This piece screens a data plug and grounds the cable's foil to springs at the sides of the jack, whose opening is 11.9 x 6.8 mm. It goes on from behind, 5 million a year.

Datum: the centre of the plastic body's lower rear edge; sizes are mm ahead and up.

- **Body:** 11.18 wide, top at 7.5. The underside steps up to 1.15 from 7.5 ahead. Posts stop the sides at 19.85; the latch's root blocks the top from 17.2.
- **Recesses free for use:** under both flanks, from 4.14 off centre outwards, 10.05 to 15.35 ahead, 0.25 deep; and 3.25 to 4.2 off centre, 3.15 to 5.25 ahead, 0.85 deep.
- **Cable clamp:** 6 wide, 2.9 to 5.0 ahead, punched from below. Its crest rises to 3.0 up, 3.4 ahead, and pushes the foil towards the chamber's ceiling, 6.4 up.
- **Live contacts:** 3.75 off centre, 17.6 to 20.2 ahead. Stay 1 mm away.

A sleeve folded from one sheet can screen the plug and also reach into the cable chamber. I use 0.2 mm C260 brass, nickel plated, from a progressive die. With 0.05 mm of fit it comes to 11.68 mm wide, inside the jack's opening.

Two side arms run forward to the posts, and the roof stops short of the latch's root. The rear closes underneath in a seam with two dovetails. A 9 x 3 mm window there lets the punch through.

From the rear edge of the roof, a tongue 5 mm wide folds back into the chamber and lies along its ceiling for 4.3 mm. That takes it past the clamp's crest, which presses the foil against it.

Lips under the arms and two tabs in the window are folded once the sleeve is on, and lock it. The lips start 2.3 mm behind the contacts; the arms pass them at 1.9 mm. The tabs are short enough to miss the clamp even while still flat.

The part in CadQuery (millimetres):

```python
"""Shield. Lips and lock tabs are folded once the shield is on the body; it leaves the die with them straight.

The origin lies 20.9 ahead of the brief's datum and 0.25 below it; y runs to the rear.
"""

from math import cos, radians, sin
import cadquery as cq

WIDTH, HEIGHT = 11.68, 6.6
BELLY = 1.4  # underside of the mating part
TOP = BELLY + HEIGHT
LENGTH, STEP_Y = 20.9, 13.4
SHEET, BEND_R, TAB_R, K_FACTOR = 0.2, 0.4, 0.2, 0.4
ARM_Y, ARM_TOP, ARM_BOTTOM = 1.1, 6.45, BELLY + TAB_R + SHEET
NOTCH_Y, ROOF_Y, ROOF_W = 8.4, 3.8, 10.0
RELIEF_L, RELIEF_H = 0.7, 0.15  # at the root of each arm
LIP_Y, LIP_L = 8.2, 5.2  # over 1.4 of creepage from the contacts
FLANGE_H = 6.4  # of the rear flanges on the sides
LIP_FLAT, FLANGE_FLAT = 1.2, 0.2
WINDOW_Y, WINDOW_L, WINDOW_W = 16.7, 3.0, 9.0
LOCK_X, LOCK_L, LOCK_FLAT = 4.3, 2.0, 0.6  # tabs that end short of the clamp even before they are folded
SEAM_GAP, TOOTH_H, TOOTH_L = 0.04, 0.6, 0.6  # dovetails
TONGUE_W, TONGUE_L, TONGUE_DROP = 5.0, 4.3, 0.76  # on the chamber's ceiling, where the clamp presses the cable's foil against it
FRONT, SIDE, UP = (0, -1, 0), (1, 0, 0), (0, 0, 1)  # normals of the tabs' sections


def allowance(radius, angle=90):
    """Flat length of a bend of the shield."""
    return radians(angle) * (radius + K_FACTOR * SHEET)


def seam():
    """(x, y) along the shield's seam, which is locked by a dovetail in each band beside the window."""
    points, neck, head = [(0, STEP_Y)], TOOTH_L / 2, TOOTH_L / 2 + TOOTH_H / 3
    for y in ((STEP_Y + WINDOW_Y - WINDOW_L / 2) / 2, (LENGTH + WINDOW_Y + WINDOW_L / 2) / 2):
        points += [(0, y - neck), (TOOTH_H, y - head), (TOOTH_H, y + head), (0, y + neck)]
    return points + [(0, LENGTH)]


def tab_section(root, heading, normal, angle, flat, folded=True):
    """Section of a tab of the shield from its root in mid-sheet: a clockwise bend and a flat, or both still straight."""
    section = cq.Workplane(cq.Plane(root, heading, normal))
    if not folded:
        length = allowance(TAB_R, angle) + flat
        return section.moveTo(length / 2, 0).rect(length, SHEET)

    def on_bend(radius, turn):
        return radius * sin(radians(turn)), radius * cos(radians(turn)) - TAB_R - SHEET / 2

    outer = TAB_R + SHEET
    return (
        section.moveTo(*on_bend(outer, 0))
        .threePointArc(on_bend(outer, angle / 2), on_bend(outer, angle))
        .polarLine(flat, -angle)
        .polarLine(SHEET, -angle - 90)
        .polarLine(flat, 180 - angle)
        .threePointArc(on_bend(TAB_R, angle / 2), on_bend(TAB_R, 0))
        .close()
    )


folded = True

lip = tab_section((WIDTH / 2 - SHEET / 2, LIP_Y, ARM_BOTTOM), (0, 0, -1), FRONT, 90, LIP_FLAT, folded)
lock = tab_section((LOCK_X, WINDOW_Y, SHEET / 2), (-1, 0, 0), FRONT, 90, LOCK_FLAT, folded)
flange = tab_section((0, LENGTH, TOP - SHEET / 2), (0, 1, 0), SIDE, 90, FLANGE_FLAT)
tongue = tab_section(
    (0, LENGTH + TAB_R + SHEET / 2, TOP - SHEET - TAB_R - TONGUE_DROP), (0, 0, -1), SIDE, 90, TONGUE_L
)
drop = tab_section((0, LENGTH, TOP - SHEET / 2), (0, 1, 0), SIDE, 90, TONGUE_DROP)
side_flange = tab_section((-WIDTH / 2 + SHEET / 2, LENGTH, TOP / 2), (0, 1, 0), UP, 90, FLANGE_FLAT)

# Sleeve, cut back to two arms and a roof
shield = (
    cq.Workplane("XY", origin=(0, ARM_Y, 0))
    .box(WIDTH, LENGTH - ARM_Y, TOP, centered=(True, False, False))
    .edges("|Y")
    .fillet(BEND_R + SHEET)
    .faces("|Y")
    .shell(-SHEET)
)
below_arms = cq.Workplane("YZ").rect(STEP_Y, ARM_BOTTOM, centered=False).extrude(WIDTH, both=True)
above_arms = (
    cq.Workplane("YZ")
    .polyline(
        [
            (0, ARM_TOP),
            (NOTCH_Y - RELIEF_L, ARM_TOP),
            (NOTCH_Y - RELIEF_L, ARM_TOP - RELIEF_H),
            (NOTCH_Y, ARM_TOP - RELIEF_H),
            (NOTCH_Y, ARM_TOP + TOP),
            (0, ARM_TOP + TOP),
        ]
    )
    .close()
    .extrude(WIDTH, both=True)
)
roof = cq.Workplane("XY", origin=(0, ROOF_Y, TOP - SHEET)).box(
    ROOF_W, NOTCH_Y - ROOF_Y, SHEET, centered=(True, False, False)
)
shield = shield.cut(below_arms).cut(above_arms).union(roof)

# Seam, and window under the clamp
seam_cut = cq.Workplane("XY").polyline(seam()).offset2D(SEAM_GAP / 2).extrude(SHEET)
window = cq.Workplane("XY", origin=(0, WINDOW_Y, 0)).rect(2 * LOCK_X, WINDOW_L).extrude(SHEET)
window_ends = (
    cq.Workplane("XY", origin=(0, WINDOW_Y, 0))
    .rarray(1, (WINDOW_L + LOCK_L) / 2, 1, 2)
    .rect(WINDOW_W, (WINDOW_L - LOCK_L) / 2)
    .extrude(SHEET)
)
shield = shield.cut(seam_cut).cut(window).cut(window_ends)

# Lips under the arms, lock tabs in the window, and rear flanges on the sides
for section, length in ((lip, LIP_L), (lock, LOCK_L), (side_flange, FLANGE_H)):
    tab = section.extrude(length / 2, both=True)
    shield = shield.union(tab).union(tab.mirror("YZ"))

# The roof's rear flange carries the ground tongue into the chamber
for section, width in ((flange, ROOF_W), (drop, TONGUE_W), (tongue, TONGUE_W)):
    shield = shield.union(section.extrude(width / 2, both=True))

result = shield
```
